- Top of a sliding seat pedestal: carries the seat's slewing ring and holds the seat at each 45°.
- Datum: swivel axis; x rearward, y right.
- Slewing ring on top: 180 mm outside, 70 mm bore for cables, six M8 × 20 screws on a 158 mm circle, the first on x; 12 mm of each lies in the ring.
- Latch tooth: 12 mm thick, 16 mm wide radially, at radius 112; drops 8 mm below the ring's seat.
- A 12 mm stop pin is welded on at x = 130, y = 0.
- Pedestal walls below: outer faces y = ±87, x from −150 to 120. Two sockets to be backed at x = −105, out to y = ±167.
- M4 screws lie below at x = ±99 and ±125, y = ±50 and ±76, and M3 screws at x = 129, y = 26.5 and 38.5; a key must reach them from above.
- Loads: 280 N m about the axis, 650 N m tilting.
- 200 a year.

Everything here lies in one plane, so a single laser-cut plate does it. I use 8 mm S235: the ring's screws leave exactly 8 mm for thread, and the latch tooth enters the full thickness.

Eight slots at radius 112 give the 45° steps. 280 N m puts 2.5 kN on the tooth, or 20 MPa on its 16 × 8 mm flank. The slots are 12.9 mm wide for the 12 mm tooth, so it drops in easily; the price is about half a degree of play in the seat. They run from radius 100 to 124, outside the ring's 90, with 10 mm of plate left beyond.

The outline joins a 134 mm radius disc to a rectangle over the pedestal walls, to which it is welded. Two 30 mm tabs stiffen the sockets and reach y = ±167; tabs that ended at y = ±145 would leave the outer 22 mm of each socket without the backing asked for. A 126 mm centre hole passes the cables and saves weight. Fifteen 8.5 mm holes and one notch let a key reach the screws below; the notch serves both M3 screws and the M4 screw at x = 125, y = 50.

CAD program (build123d, mm):

```python
"""Index plate. Eight latch slots round the slewing ring"""

from math import atan2, cos, radians, sin, tan
from build123d import *

LEFT, RIGHT = SIDES = (-1, 1)
SWIVEL_X = 500
GUIDE_Y = 63
BLOCK_X, BLOCK_HOLES = (388, 612), 26
CARRIAGE_X = (350, 638)
PEDESTAL_Y = 83
PEDESTAL_T = 4
INDEX_T = 8
INDEX_R = 112
PEDESTAL_OUT = PEDESTAL_Y + PEDESTAL_T
CHAIN_Y = 32.5
RING_PCD = (100, 158)  # slewing ring
LATCH_T = 12
THIGH_X = 395
SOCKET_Y = (PEDESTAL_OUT, 167)


def polar(r, rise):
    """A point r ahead of a pivot, raised by an angle."""
    return (-r * cos(radians(rise)), r * sin(radians(rise)))


def shifted(points, by, turn=0):
    c, s = cos(radians(turn)), sin(radians(turn))
    return [(by[0] + c * x - s * y, by[1] + s * x + c * y) for x, y in points]


def circle_of(pcd, count=4, start=45, centre=(0, 0)):
    return shifted([polar(pcd / 2, start + 360 * k / count) for k in range(count)], centre)


def square_of(pitch, centre=(0, 0)):
    return shifted([(a * pitch / 2, b * pitch / 2) for a in SIDES for b in SIDES], centre)


def oblong(x0, x1, y0, y1, r=0):
    return [(x0, y0, r), (x1, y0, r), (x1, y1, r), (x0, y1, r)]


def outline(corners, insets=None, wall=0):
    """A face with rounded corners. insets move the side after each corner in; wall is the part of them that all sides share."""
    count = len(corners)
    insets = insets or [0] * count
    points = [Vector(*c[:2]) for c in corners]
    hand = 1 if sum(points[k - 1].cross(points[k]).Z for k in range(count)) > 0 else -1
    ways = [(points[(k + 1) % count] - points[k]).normalized() for k in range(count)]
    bends = []
    for k, corner in enumerate(corners):
        a, b = ways[k - 1], ways[k]
        turn = atan2(a.cross(b).Z, a.dot(b))
        tip = points[k] + (b * insets[k - 1] - a * insets[k]) * (hand / sin(turn))
        r = corner[2] - min(insets[k - 1], insets[k], key=lambda inset: abs(inset - wall)) * (1 if turn * hand > 0 else -1) if any(corner[2:]) else 0
        reach = r * tan(abs(turn) / 2)
        bends.append((tip - a * reach, tip + (b - a).normalized() * (r / cos(turn / 2) - r), tip + b * reach))
    edges = []
    for before, bend in zip(bends[-1:] + bends, bends):
        if (bend[0] - before[2]).length > 1e-6:
            edges.append(Edge.make_line(before[2], bend[0]))
        if (bend[2] - bend[0]).length > 1e-6:
            edges.append(Edge.make_three_point_arc(*bend))
    face = Face(Wire(edges))
    return face if face.normal_at().Z > 0 else -face


def holes(points, d, mode=Mode.SUBTRACT):
    with Locations(*points):
        Circle(d / 2, mode=mode)


def windows(radius, *corner_lists):
    for corners in corner_lists:
        add(outline([(*c[:2], radius) for c in corners]), mode=Mode.SUBTRACT)


ORIGIN = (0, 0)
BLOCK_SCREWS = [p for x in BLOCK_X for s in SIDES for p in square_of(BLOCK_HOLES, (x, s * GUIDE_Y))]

with BuildPart() as plate:
    with BuildSketch():
        Circle(INDEX_R + 22)
        add(outline(oblong(CARRIAGE_X[0] - SWIVEL_X, CARRIAGE_X[1] - SWIVEL_X, -PEDESTAL_OUT, PEDESTAL_OUT, 2)))
        add(outline(oblong(THIGH_X - SWIVEL_X - 15, THIGH_X - SWIVEL_X + 15, -SOCKET_Y[1], SOCKET_Y[1], 4)))  # backs the thigh sockets out to their ends
        with PolarLocations(INDEX_R, 8):
            RectangleRounded(24, LATCH_T + 0.9, 1, mode=Mode.SUBTRACT)
        holes(circle_of(RING_PCD[1], 6, 0), 8)
        holes(shifted(BLOCK_SCREWS, (-SWIVEL_X, 0)), 8.5)  # the guide blocks' screws go in through these
        windows(3, oblong(INDEX_R + 5, INDEX_R + 40, CHAIN_Y - 13, CHAIN_Y + 25))  # and the drag chain's through this notch
        holes([ORIGIN], 126)
    extrude(amount=INDEX_T)

result = plate.part
```
